- Lower half of a ring-shaped air bladder that lifts a float's antenna clear of the water.
- Datum: the seam plane between the halves, on the float's axis.
- Upper half: 152 mm across with a 22 mm eye, joined to this one along both edges. Its air fitting sits at r = 36 mm and ends in a porous disc 8 mm across, flush with the inside.
- An 18 mm column passes through the eye.
- The bladder goes in through a 178 mm opening.
- At the surface it takes 250 mL of air, at most 0.6 bar above the hull's pressure. At depth it lies empty under 200 bar.
- The last air must still find its way to the fitting when the sheets lie together.
- Sea water, about 54 fillings in 18 months. Six a year.

It has to stretch, seal and fold flat again some 54 times, which calls for rubber. NBR is compression moulded in a plain two-part tool.

The half follows its partner: 152 mm across, with a 22 mm eye that clears the column by 2 mm all round. The wall is 2 mm thick. Both edges have a flat seam face about 5 mm wide for the joint. From there the sheet rises over short rounded ramps to 4 mm, so the pillow starts almost flat and little air is trapped in it.

As it empties, the sheets could close round the fitting and cut off the rest. One rib runs round the whole ring at r = 36 mm, right under the fitting. It is 3 mm wide and 1.5 mm high and keeps a channel open on both sides. Its tip is only 1.9 mm wide, so it can't cover the 8 mm disc. The sides slope by 20° to leave the mould.

The part in FreeCAD (millimetres):

```python
"""Air bladder bottom, drawn upside down: the seam lies on z = 0, and +z points down the float. One drain rib runs round the ring and passes under the air fitting."""

import math
import FreeCAD as App
import Part
from FreeCAD import Vector

BLADDER_WALL = 2
BLADDER_RIM = 4
BLADDER_RAMP = 8
RIB_W = 3
RIB_H = 1.5
RIB_DRAFT = 20
AIR_BLADDER_D = 152
AIR_BLADDER_H = 4
AIR_BLADDER_EYE = 22
AIR_R = 36


def half_section(*corners):
    """A section to revolve, through (r, z) corners. A third size chamfers that corner; a negative one rounds it."""
    points = [Vector(c[0], 0, c[1]) for c in corners]
    ends, edges = [], []
    for i, c in enumerate(corners):
        p = points[i]
        if len(c) == 2:
            ends.append((p, p))
            continue
        size = c[2]
        back = (points[i - 1] - p).normalize()
        ahead = (points[(i + 1) % len(points)] - p).normalize()
        half_angle = back.getAngle(ahead) / 2
        reach = size if size > 0 else -size / math.tan(half_angle)
        start, end = p + back * reach, p + ahead * reach
        if size > 0:
            edges.append(Part.LineSegment(start, end).toShape())
        else:
            middle = p + (back + ahead).normalize() * (-size / math.sin(half_angle) + size)
            edges.append(Part.Arc(start, middle, end).toShape())
        ends.append((start, end))
    for i in range(len(ends)):
        edges.append(Part.LineSegment(ends[i - 1][1], ends[i][0]).toShape())
    return Part.Face(Part.Wire(Part.sortEdges(edges)[0]))


def bladder_section(d, height, eye=0):
    """One half of a pillow, its seam on z = 0; with an eye it is a ring."""
    rim, w = d / 2, BLADDER_WALL
    toe, crest = rim - BLADDER_RIM, rim - BLADDER_RIM - BLADDER_RAMP
    outside = [(toe - 1, 0), (rim, 0), (rim, w), (toe - 0.5, w, -2), (crest, height, -6)]
    if not eye:
        return half_section(*outside, (0, height), (0, height - w), (crest - 0.5, height - w, -4))
    heel, brow = eye / 2 + BLADDER_RIM, eye / 2 + BLADDER_RIM + BLADDER_RAMP
    return half_section(*outside, (brow, height, -6), (heel + 0.5, w, -2), (eye / 2, w), (eye / 2, 0), (heel + 1, 0), (brow + 0.5, height - w, -4), (crest - 0.5, height - w, -4))


def air_bladder_section():
    return bladder_section(AIR_BLADDER_D, AIR_BLADDER_H, AIR_BLADDER_EYE)


root, tip = AIR_BLADDER_H - BLADDER_WALL, RIB_W / 2 - RIB_H * math.tan(math.radians(RIB_DRAFT))
half = air_bladder_section().revolve(Vector(0, 0, 0), Vector(0, 0, 1), 360)
rib = half_section((AIR_R - RIB_W / 2, root), (AIR_R - tip, root - RIB_H), (AIR_R + tip, root - RIB_H), (AIR_R + RIB_W / 2, root))
half = half.fuse(rib.revolve(Vector(0, 0, 0), Vector(0, 0, 1), 360)).removeSplitter()

result = half
Part.show(result)
```
